Four IEC 60320 C13 outlets in a row, made as one unit, go into the front panel of a rack power strip from outside, 20,000 a year. The coated panel is 1.4 mm thick with an opening of 98.2×32.8 mm, and the next unit's opening starts about 3 mm beyond one end. Twelve spring contacts, 17.6 mm tall on a U-shaped foot 3.9 mm wide and 6 mm high, enter from behind at the standard's pole positions, and their tips must end at least 4 mm below the outlet's face; a cover 29.4 mm wide and 10.6 mm deep then holds them in, with a 1 mm hook, 5 mm wide, on both long sides at each outlet, 2 mm from the outlet's middle away from earth and level with the cover's back, and since a plug may pull with 50 N and the contacts are live, the material must be rated V-0.

I mould it in PA6-GF30 V0, which meets the flame rating and is stiff enough for clips. The standard's groove is 22.2 mm across, so a pitch of 24.4 mm leaves 2.2 mm of wall between neighbours.

Eight clips, two per outlet, are cut out of the groove's outer walls and open to two side slides in the mould. Each is 7 mm wide and 13.1 mm long, with a 0.9 mm barb. The opening has 0.2 mm of play per side, so a barb catches by 0.7 mm. Bending the 1.2 mm wall that far strains it by about 0.8%. The clips fold into the empty groove, and a plug's shroud later backs them.

Behind the groove floor each core runs on for 3.3 mm. Without that, the contact tips would lie only 2 mm below the face; now they are 5.3 mm down. A step in each pocket stops the contact's foot when a plug pulls. Lugs with windows take the cover's hooks.

The part in FreeCAD (millimetres):

```python
"""Quad outlet body. z = 0 is the panel's front, 3 behind the outlet's face; the plug comes from +z, and earth lies toward +y."""

from math import degrees, radians, tan

import FreeCAD as App
import Part
from FreeCAD import Vector

POLES = {"line": (7, -2), "earth": (0, 2), "neutral": (-7, -2)}
CORE, CORE_CUT = (23, 15.8), 4.7
GROOVE, GROOVE_CUT, GROOVE_R, GROOVE_DEPTH = (30, 22.2), 6.5, 3, 18  # the standard's depth
PITCH = 24.4
FLANGE_T, FLANGE_R, EDGE_R = 3, 1.5, 0.3
GANG_FLANGE, GANG_MARGIN, GANG_SLOT, GANG_CORE_R = 36.4, 2.8, 2.4, 1.5
SLOT_L = 5.2
SLOT_THROAT = 2.4  # every slot ends this wide, and centres the blade on the leaves
WALL, FLOOR, DRAFT, INSIDE_R = 1.2, 1.6, 0.5, 0.5
CUP = (GROOVE[0] + 2 * WALL, GROOVE[1] + 2 * WALL)
WEB = 22  # joins neighbouring cups
TOWER = 3.3  # each core runs on behind its cup, so that the leaves end more than 5 under its face
CUP_BACK = FLANGE_T - GROOVE_DEPTH - FLOOR
BACK = CUP_BACK - TOWER  # z where contacts and retainer meet the body
POCKET, NICHE = (6, 6.2), (4.1, 4.4)  # room for a contact's leaves, and for its spine
CORING, CORING_Y = (5.4, 3.6), -4.4
CORNER_CORING = [(4.3, 3.3), (9.2, 3.3), (6.2, 6.3), (4.3, 6.3)]
CLIP_Y, CLIP_W, CLIP_L, SLIT = -2, 7, 13.1, 1.5  # clips cut out of the cups' walls
CATCH, CATCH_SLOPE = 1.5, 0.3  # from the flange to a clip, whose sloping end latches behind a coated wall of up to 1.6
BARB, BARB_LAND, BARB_RAMP = 0.9, 0.4, 4
LUG_X, LUG_W, LUG_L = 14.8, 10, 16.5  # lugs that hold the retainer
PLAY = 0.1
U_H = 6
NECK_L = 0.9
RAIL_W = 8.5
RAIL_BACK = NECK_L + RAIL_W
TRAY_H = RAIL_BACK + WALL
HOOK_W = 5
HOOK_L = 3
HOOK_PLAY = 0.25
Z = Vector(0, 0, 1)


def span(ways):
    return (ways - 1) * PITCH


def spots(ways):
    return [Vector(0, i * PITCH - span(ways) / 2, 0) for i in range(ways)]


def edges_at(shape, z):
    return [e for e in shape.Edges if abs(e.CenterOfMass.z - z) < 1e-4]


def rectangle(size, x=0, y=0):
    dx, dy = size[0] / 2, size[1] / 2
    return [(x - dx, y - dy), (x + dx, y - dy), (x + dx, y + dy), (x - dx, y + dy)]


def keyed(size, cut):
    """The coupler's outline: the two corners on the earth side are cut at 45 degrees."""
    x, y = size[0] / 2, size[1] / 2
    return [(-x, -y), (x, -y), (x, y - cut), (x - cut, y), (cut - x, y), (-x, y - cut)]


def drafted(outline, z, height, radius=0):
    """A prism on a convex, anticlockwise outline, narrowing from z to z + height; radius rounds its corners at z."""
    points = [Vector(x, y, z) for x, y in outline]
    up = Vector(0, 0, height)
    shrink = abs(height) * tan(radians(DRAFT))
    ribs, faces = [], []  # two ribs per corner, one for each side that meets there
    for i, point in enumerate(points):
        a = Z.cross(point - points[i - 1]).normalize()
        b = Z.cross(points[(i + 1) % len(points)] - point).normalize()
        miter = (a + b) * (1 / (1 + a.dot(b)))
        if radius:
            centre = point + miter * radius
            pair = [(centre - n * radius, centre - n * (radius - shrink) + up) for n in (a, b)]
            faces.append(Part.makeLine(*pair[0]).revolve(centre, Z, degrees(a.getAngle(b))))
        else:
            pair = [(point, point + miter * shrink + up)] * 2
        ribs += pair
    for i in range(1, len(ribs), 2):
        (p, q), (r, s) = ribs[i], ribs[(i + 1) % len(ribs)]
        faces.append(Part.Face(Part.makePolygon([p, r, s, q, p])))
    caps = []
    for level in (z, z + height):
        rim = [e for face in faces for e in edges_at(face, level)]
        caps.append(Part.Face(Part.Wire(Part.sortEdges(rim)[0])))
    shell = Part.makeShell(faces + caps)
    shell.sewShape()
    return Part.makeSolid(shell)


def profile(points, width):
    """A prism across y, centred on y = 0, from points in x and z."""
    corners = [Vector(x, -width / 2, z) for x, z in points]
    return Part.Face(Part.makePolygon(corners + corners[:1])).extrude(Vector(0, width, 0))


def core(slot, radius):
    """One C13 core with its slots, and the pockets that hollow it from behind."""
    outline = keyed(CORE, CORE_CUT)
    boss = drafted(outline, CUP_BACK + FLOOR, GROOVE_DEPTH, radius)
    opening = profile([
        (-slot / 2, FLANGE_T), (-SLOT_THROAT / 2, FLANGE_T - FLOOR),
        (SLOT_THROAT / 2, FLANGE_T - FLOOR), (slot / 2, FLANGE_T),
    ], SLOT_L)
    for x, y in POLES.values():
        boss = boss.cut(opening.translated(Vector(x, y, 0)))
    boss = boss.makeFillet(EDGE_R, edges_at(boss, FLANGE_T))
    tower = drafted(outline, CUP_BACK + FLOOR, -FLOOR - TOWER, radius)
    boss = boss.fuse(tower)

    outlines = [rectangle(POCKET, x, y) for x, y in POLES.values()]
    outlines += [
        rectangle(CORING, 0, CORING_Y),
        CORNER_CORING,
        [(-x, y) for x, y in reversed(CORNER_CORING)],
    ]
    pockets = []
    for points in outlines:
        pocket = drafted(points, BACK, GROOVE_DEPTH + TOWER)
        inside = [e for e in pocket.Edges if e.CenterOfMass.z > BACK + 1e-3]
        pockets.append(pocket.makeFillet(INSIDE_R, inside))
    niches = [
        drafted(rectangle(NICHE, x, y + NICHE[1] / 2), BACK, U_H + PLAY)
        for x, y in POLES.values()
    ]
    return boss, pockets[0].multiFuse(pockets[1:] + niches)


ways = 4
flange = (GANG_FLANGE, 4 * PITCH + GANG_MARGIN)
slot = GANG_SLOT
core_radius = GANG_CORE_R

boss, hollows = core(slot, core_radius)
side, lean, ramp_end = CUP[0] / 2, tan(radians(DRAFT)), -CATCH - CATCH_SLOPE - BARB_LAND - BARB_RAMP
clips = [(spot + Vector(0, CLIP_Y, 0), turn) for spot in spots(ways) for turn in (0, 180)]

clip = profile([
    (side - WALL / 2, -CATCH), (side - WALL / 2, ramp_end), (side - WALL / 4, ramp_end),
    (side + BARB, ramp_end + BARB_RAMP), (side + BARB, -CATCH - CATCH_SLOPE), (side, -CATCH),
], CLIP_W)
lug = profile([
    (LUG_X, CUP_BACK), (LUG_X + LUG_L * lean, CUP_BACK - LUG_L),
    (LUG_X + WALL, CUP_BACK - LUG_L), (LUG_X + WALL, CUP_BACK),
], LUG_W)
hook_w = HOOK_W + 2 * HOOK_PLAY
lug = lug.cut(Part.makeBox(
    4 * WALL, hook_w, HOOK_L + 2 * HOOK_PLAY,
    Vector(side - 2 * WALL, -hook_w / 2, BACK - TRAY_H - HOOK_PLAY),
))
slit_points = [Vector(side, y, z) for y, z in [
    (-CLIP_W / 2 - SLIT, -CATCH - CLIP_L), (-CLIP_W / 2 - SLIT, 0),
    (CLIP_W / 2 + SLIT, 0), (CLIP_W / 2 + SLIT, -CATCH - CLIP_L),
    (CLIP_W / 2, -CATCH - CLIP_L), (CLIP_W / 2, -CATCH),
    (-CLIP_W / 2, -CATCH), (-CLIP_W / 2, -CATCH - CLIP_L),
]]
slit = Part.Face(Part.makePolygon(slit_points + slit_points[:1])).extrude(Vector(-2 * WALL, 0, 0))

cup = drafted(keyed(CUP, GROOVE_CUT + WALL / 2), 0, CUP_BACK, GROOVE_R + WALL)
web = drafted(rectangle((WEB, span(ways) + WALL)), 0, CUP_BACK)
groove = drafted(keyed(GROOVE, GROOVE_CUT), FLANGE_T, -GROOVE_DEPTH, GROOVE_R)

body = Part.makeBox(flange[0], flange[1], FLANGE_T, Vector(-flange[0] / 2, -flange[1] / 2, 0))
body = body.makeFillet(FLANGE_R, edges_at(body, FLANGE_T / 2))
body = body.multiFuse([cup.translated(spot) for spot in spots(ways)] + [web]).removeSplitter()
for spot in spots(ways):
    body = body.cut(groove.translated(spot))
body = body.removeSplitter()
body = body.makeFillet(EDGE_R, edges_at(body, FLANGE_T))
body = body.multiFuse([boss.translated(spot) for spot in spots(ways)]).removeSplitter()
body = body.makeFillet(EDGE_R, edges_at(body, CUP_BACK + FLOOR))
for spot in spots(ways):
    body = body.cut(hollows.translated(spot))
for place, turn in clips:
    body = body.cut(slit.rotated(Vector(0, 0, 0), Z, turn).translated(place))
body = body.multiFuse([
    part.rotated(Vector(0, 0, 0), Z, turn).translated(place)
    for place, turn in clips
    for part in (clip, lug)
])

result = body.removeSplitter()
Part.show(result)
```
